I need a cover for the outboard side of a drone's rotor nacelle, one design for left and right, 120 a year. Datum: mast crossing the tilt axis; u outboard, y aft, h up the mast.

It screws to a frame with faces at y ±31, which end at u 30 and run from h -32 to 44, and M2.5 threads along y at u 26, h 14 and -27. Inside are two servos that reach u 33 and y ±21.5 between h 2 and 38, and warm up. A 3 mm pin reaches u 36 at h 71 and slides 4 mm up and down. The motor bell, 60 across and centred on the mast, spins from h -23 to -63; leave at least 2.5 mm round it. The wing joint on the inboard side must stay open.

Keep inside u 45 and y ±38, and between h -60 and 88. It meets 22 m/s of wind in dry weather. The cover comes off for service.

The wind puts only about 3 N on this cover, so it can be a thin skin: 1.2 mm of sintered PA12, painted. A thermoformed shell would need a tool, and bosses glued in.

It is 68 mm wide, and its outboard face lies at u 40 at most, which leaves 3.7 mm to the servos' corners and 2.2 mm to the pin at the top of its travel. Toward both ends the face draws in. The lower edge slopes outward, so that the cover shields the bell's outboard side down to about h -51, all but its lowest 12 mm, and leaves the motor open inboard for cooling. The shape is the same fore and aft, so it fits either side.

Four bosses, 7 mm across, reach in to the frame at y ±31. Without them the screws would pull the thin walls in by almost 2 mm. Three slots of 32 x 3 mm in the face let out the servos' heat.

CAD program (CadQuery, mm):

```python
"""Cowl."""

import cadquery as cq

SIDES = (1, -1)  # aft, fore
CLEAR = {2: 2.2, 2.5: 2.9, 3: 3.4}  # clearance holes
CHANNEL_HALF = 31
COWL_SCREW_U, COWL_SCREW_HS = 26, (14, -27)
COWL_HALF, COWL_WALL, COWL_IN = 34, 1.2, -14
COWL_ROWS = [(-56, 24, 35), (-27, 31, 39), (2, 32, 40), (31, 32, 40), (60, 28, 40), (89, 20, 39)]  # height, where the side folds in, outboard face
COWL_FACE = 19  # half width of the outboard face
COWL_EDGE = [(-11, -13), (7, -24), (29, -50), (46, -54), (46, 83), (33, 82), (25, 71), (7, 69), (-8, 57), (-11, 50)]
COWL_VENTS, COWL_VENT = (7, 23, 39), (32, 3)


def cowl_body(wall):
    half = COWL_HALF - wall
    sections = []
    for h, fold, face in COWL_ROWS:
        side = [(COWL_IN - wall, half), (fold - wall / 2, half), (face - wall, COWL_FACE - wall / 2)]
        points = [cq.Vector(u, y, h) for u, y in side + [(u, -y) for u, y in side[::-1]]]
        wire = cq.Wire.makePolygon(points, close=True)
        sections.append(wire.fillet2D(4 - wall, [v for v in wire.Vertices() if v.X > 0]))
    return cq.Workplane(obj=cq.Solid.makeLoft(sections))


edge = cq.Sketch().polygon(COWL_EDGE + COWL_EDGE[:1]).vertices().fillet(3)
cowl = (
    cowl_body(0)
    .cut(cowl_body(COWL_WALL))
    .intersect(cq.Workplane("XZ").placeSketch(edge).extrude(COWL_HALF + 1, both=True))
)

screws = [(COWL_SCREW_U, h) for h in COWL_SCREW_HS]
for s in SIDES:
    seat = cq.Workplane("XZ", origin=(0, s * CHANNEL_HALF, 0)).pushPoints(screws)
    cowl = cowl.union(seat.circle(3.5).extrude(-s * (COWL_HALF - CHANNEL_HALF - 0.5)))
    seat = cq.Workplane("XZ", origin=(0, s * CHANNEL_HALF, 0)).pushPoints(screws)
    cowl = cowl.cut(seat.circle(CLEAR[2.5] / 2).extrude(-s * 6))

vents = (
    cq.Workplane("YZ")
    .workplane(offset=34.5)
    .pushPoints([(0, h) for h in COWL_VENTS])
    .slot2D(*COWL_VENT)
    .extrude(10)
)

result = cowl.cut(vents)
```
